Four of these hold the drone's two payload rails under its belly; 480 a year.

Datum: the rail's axis. The rail is a thin aluminium tube, 12 mm outside. Above it, the frame offers a metal post whose 6 mm end comes through the plastic belly, flush with its outer face. That end is 10 mm above the datum and 10 mm to one side, with an M3 thread facing down. The piece must seat on the post, so that tightening never crushes the belly.

The rail must not slide or turn, and its position should be adjustable until the screw is tight. Camera and payload weigh 4.5 kg together. The payload may hang near the rear pair, so a 3 g landing can put about 50 N on one hanger. It hangs outside in rain, and is fitted from below.

One screw can do both jobs here: hold the block to the post and pinch the rail. So the block is bored 12.03 mm for the rail and slit 1.6 mm from the bore out through the side where the post stands. The M3 screw passes up through both jaws, 10 mm from the rail's axis. Until it is tight, the rail slides and turns.

The block is 20 mm high, so its top meets the post's end and the clamping force runs through metal. It is 24 mm wide and 8 mm thick. About 2.3 mm of metal stays between the bore and the 3.4 mm screw hole, and 3 mm behind the bore, which is the part that flexes.

With 50 N to carry, strength doesn't decide the material. 6061-T6 mills cleanly and anodises against rain, and a close bore grips a thin tube without denting it.

The part in FreeCAD (millimetres):

```python
"""Rail hanger."""

import FreeCAD as App
import Part
from FreeCAD import Vector


def corners(x, y):
    return [(x, y), (-x, y), (-x, -y), (x, -y)]


CLEAR = {2.5: 2.9, 3: 3.4, 4: 4.5}
SLIT = 1.6
POSTS = corners(67.5, 85)
RAIL_D = 12
RAIL_SPAN = 155
HANGER_H = 20
CLAMP_T = 8
CLAMP_SCREW = RAIL_SPAN / 2 - POSTS[0][0]

height = HANGER_H
top_hole = CLEAR[3]

piece = Part.makeBox(24, CLAMP_T, height, Vector(-15, -CLAMP_T / 2, -height / 2))
piece = piece.makeFillet(1.5, [e for e in piece.Edges if e.BoundBox.YLength > CLAMP_T / 2])

bore = Part.makeCylinder((RAIL_D + 0.03) / 2, CLAMP_T, Vector(0, CLAMP_T / 2, 0), Vector(0, -1, 0))
slit = Part.makeBox(20, CLAMP_T, SLIT, Vector(-20, -CLAMP_T / 2, -SLIT / 2))
screw = Part.makeCylinder(top_hole / 2, height, Vector(-CLAMP_SCREW, 0, -height / 2))

result = piece.cut(bore).cut(slit).cut(screw).removeSplitter()
Part.show(result)
```
